A robot finger is turned by a 3 mm square steel shaft through its knuckle. The finger's link is printed nylon, which the small square would soon round out. One of these parts on each side of the knuckle takes the torque from the shaft into the nylon.

- Shaft: 3 mm square up to 8.5 mm from the finger's middle. From there a round end of 2.5 mm runs on to 9.8 mm and carries a retaining clip, which sits against this part.
- Nylon cheek: from 6 to 9 mm off the middle. Its edge is rounded, so that at the square's end it is only 9 mm wide around the axis. The link runs on for 38 mm to the next joint. The cheek's seat for this part is 0.2 mm wider all round, and the part is glued in.
- Torque: 0.5 N m at peak, shared by the two sides, in both directions.
- The part must slide over the shaft at assembly, yet work without play.
- 1,200 a year.

The nylon needs the force spread over a longer lever. Each side carries 0.25 N m. At the corner of a 3 mm square, 2.1 mm from the axis, that would be 119 N. On a tail 8 mm out it is 31 N.

So the horn is a flat drop: a round eye of 4 mm radius, which just fits the 9 mm of cheek, tapering to a 2 mm radius at 8 mm along the finger. At 1.5 mm thick it lies sunk in the cheek with 1 mm of nylon behind it.

Twelve hundred flat pieces a year suit laser cutting from spring-hard stainless sheet. A laser leaves the corners of a small square rounded, and the sheet, at over 40 HRC, is too hard to broach. So the laser cuts the hole small, and wire erosion opens it to 3.02 mm, running 0.2 mm out into each corner to clear the shaft's edges. The program draws the corners plain, so the order must ask for these run-outs. It slides on, and retaining compound takes up the play. In the nylon, glue fills the 0.2 mm round the horn; without it the finger would have about 1.5 degrees of play each way. Tumbling removes the burrs.

CAD program (build123d, mm):

```python
"""Finger horn. Spreads the square shaft's torque into the nylon.
The shaft's axis is z. The inner face lies on z = 0, 7 mm from the finger's middle, and the tail points along the finger, to -y."""

import math
from build123d import *

X, Y, Z = Vector(1, 0, 0), Vector(0, 1, 0), Vector(0, 0, 1)
BOND = 0.02  # play of a seat that retaining compound holds true
KEY = 3
HORN = 1.5


def anticlockwise(corners):
    area = sum(a[0] * b[1] - a[1] * b[0] for a, b in zip(corners, [*corners[1:], corners[0]]))
    return list(corners) if area >= 0 else list(corners)[::-1]


def outline(corners):
    """The face inside a belt laid round corners (u, v) and circles (u, v, radius); a negative radius is a hollow."""
    circles = [(Vector(c[0], c[1]), c[2] if len(c) > 2 else 0) for c in anticlockwise(corners)]
    if len(circles) == 1:
        return Face(Wire([Edge.make_circle(circles[0][1], Plane(circles[0][0]))]))
    runs, edges = [], []
    for (a, ra), (b, rb) in zip(circles, circles[1:] + circles[:1]):
        out = (b - a).normalized().rotate(Axis.Z, -math.degrees(math.acos((ra - rb) / (b - a).length)))
        runs.append((a + out * ra, b + out * rb))
    for (start, end), (following, _) in zip(runs, runs[1:] + runs[:1]):
        edges.append(Edge.make_line(start, end))
        if (following - end).length > 1e-6:
            edges.append(Edge.make_tangent_arc(end, end - start, following))
    return Face(Wire(edges))


def filleted(points, radius=0):
    """The corners of a polygon, rounded; a third number is a corner's own radius."""
    points, corners = anticlockwise(points), []
    for k, point in enumerate(points):
        before, here, after = (Vector(*p[:2]) for p in (points[k - 1], point, points[(k + 1) % len(points)]))
        r, a, b = point[2] if len(point) > 2 else radius, (before - here).normalized(), (after - here).normalized()
        centre = here + (a + b) * (r / abs(a.cross(b).Z))
        corners.append((centre.X, centre.Y, math.copysign(r, b.cross(a).Z)))
    return corners


def oblong(u0, u1, v0, v1, radius=0):
    return filleted([(u0, v0), (u1, v0), (u1, v1), (u0, v1)], radius)


def prism(axis, start, end, corners):
    """An outline in (y, z), (x, z) or (x, y), extruded along "x", "y" or "z"."""
    plane, way = {"x": (Plane.YZ, X), "y": (Plane.XZ, Y), "z": (Plane.XY, Z)}[axis]
    return Solid.extrude(Pos(way * start) * (plane * outline(corners)), way * (end - start))


def pad(axis, start, end, corners):
    add(prism(axis, start, end, corners))


def pocket(axis, start, end, corners):
    add(prism(axis, start, end, corners), mode=Mode.SUBTRACT)


def key_hole(play):
    half = (KEY + play) / 2
    return oblong(-half, half, -half, half)


def horn_line(play=0.0):
    return [(0, 0, 4 + play), (0, -8, 2 + play)]


with BuildPart() as horn:
    pad("z", 0, HORN, horn_line())
    pocket("z", 0, HORN, key_hole(BOND))

result = horn.part
```
